Datum: the post's vertical axis, at the top face of the lower frame lug. The post carries a rail trolley's wheel and its guide disc, and must come out as a unit for service.

- Below: the lug is 4.76 mm thick, with an 8.5 mm hole for an M8 bolt. Its tongue, 15.96 mm wide, runs along the track and must set the wheel's direction.
- Above: an arm with its underside 126.8 mm up, also with an 8.5 mm hole for M8.
- Wheel axle: 15.88 mm round, level, pointing outward, 32 mm up.
- Disc axle: the same diameter, pointing inward and 30° down; its axis meets the post's 20.7 mm up.
- One post in four holds an M8x1 sensor, 55 mm up, facing outward.

The wheel's load is 560 N in a jolt, 47 mm outward. The disc adds 70 N sideways. The axles stay in for good. 400 a year, outdoors.

One round bar can take every interface, so the post is turned from 22.2 mm S355, which is strong and welds well to the axles.

It stands 124.8 mm above the lug, which leaves 2 mm under the arm for a washer. Each end is tapped M8, so two bolts free the whole wheel set. The foot reaches 4 mm further down, with a milled groove 16 mm wide that straddles the tongue. With 0.04 mm of play, the groove sets the wheel's direction and the bolt only clamps.

Two milled sockets of 15.9 mm take the axles. The wheel's is 14 mm deep, to hold the more heavily loaded axle square while it is welded. The disc's comes in from the other side at 30°. It cuts into the lower M8 hole, where the axle's edge then stands in the way from 9.3 mm up. The bolt there must be no longer than M8x14: through the 4.76 mm lug it reaches 9.2 mm, and a longer one would jam on the axle before it clamps.

The M8x1 sensor hole goes right through. All posts have it, so a single part serves all four places.

The part in CadQuery (millimetres):

```python
"""Wheel post."""

import math
import cadquery as cq

HEAVY = 22.225
WALL = 1.2
LARGE_WASHER = (8.4, 24, 2)
LATCHED_GAUGE = 1510
WHEEL_D = 164
WHEEL_Z = WHEEL_D / 2
POST_Y, POST_FOOT = 747, 50
SOCKET_D, SOCKET_DEPTH = 15.9, 14  # holds an axle square while it is welded
TOE_GROOVE = (16, 4)
ENCODER_R = 23
DISC_D = 158
DISC_BEVEL = 3
DISC_TILT = 30
DISC_DIP = 15
FRAME_Z = 178
X, Z = cq.Vector(1, 0, 0), cq.Vector(0, 0, 1)


def sin(angle):
    return math.sin(math.radians(angle))


def cos(angle):
    return math.cos(math.radians(angle))


DISC_Y = LATCHED_GAUGE / 2 - (DISC_D / 2 - DISC_BEVEL) * sin(DISC_TILT)
DISC_Z = DISC_D / 2 * cos(DISC_TILT) - DISC_DIP
DISC_REACH = (POST_Y - DISC_Y) / cos(DISC_TILT)
DISC_ROOT_Z = DISC_Z + DISC_REACH * sin(DISC_TILT)
POST_TOP = FRAME_Z - WALL - LARGE_WASHER[2]


def bore(start, way, d, depth):
    """A drilled hole: from where, which way, how wide and deep; a tapped one is drawn at its thread's diameter."""
    return cq.Workplane(cq.Plane(origin=start, normal=way)).circle(d / 2).extrude(depth)


POST_L, HORN = POST_TOP - POST_FOOT, TOE_GROOVE[1]
POST_TAPS = (13.5, 21)
DISC_WAY = cq.Vector(-cos(DISC_TILT), 0, -sin(DISC_TILT))
DISC_ROOT = 8.5
POST_BORES = [
    bore(cq.Vector(0, 0, 0), Z, 8, POST_TAPS[0]),
    bore(cq.Vector(0, 0, POST_L), -Z, 8, POST_TAPS[1]),
    bore(cq.Vector(HEAVY / 2, 0, WHEEL_Z + ENCODER_R - POST_FOOT), -X, 8, HEAVY),
]
POST_SOCKETS = [
    bore(cq.Vector(HEAVY / 2 + 1, 0, WHEEL_Z - POST_FOOT), -X, SOCKET_D, SOCKET_DEPTH + 1),
    bore(cq.Vector(0, 0, DISC_ROOT_Z - POST_FOOT) + DISC_WAY * (DISC_ROOT + 11), -DISC_WAY, SOCKET_D, 11),
]

post = (
    cq.Workplane("XY", origin=(0, 0, -HORN))
    .circle(HEAVY / 2)
    .extrude(HORN + POST_L)
    .faces("<Z or >Z")
    .edges()
    .chamfer(0.8)
)
for hole in POST_BORES + POST_SOCKETS:
    post = post.cut(hole)
groove = cq.Workplane("XY", origin=(0, 0, -HORN)).box(TOE_GROOVE[0], HEAVY, HORN, centered=(True, True, False))

result = post.cut(groove)
```
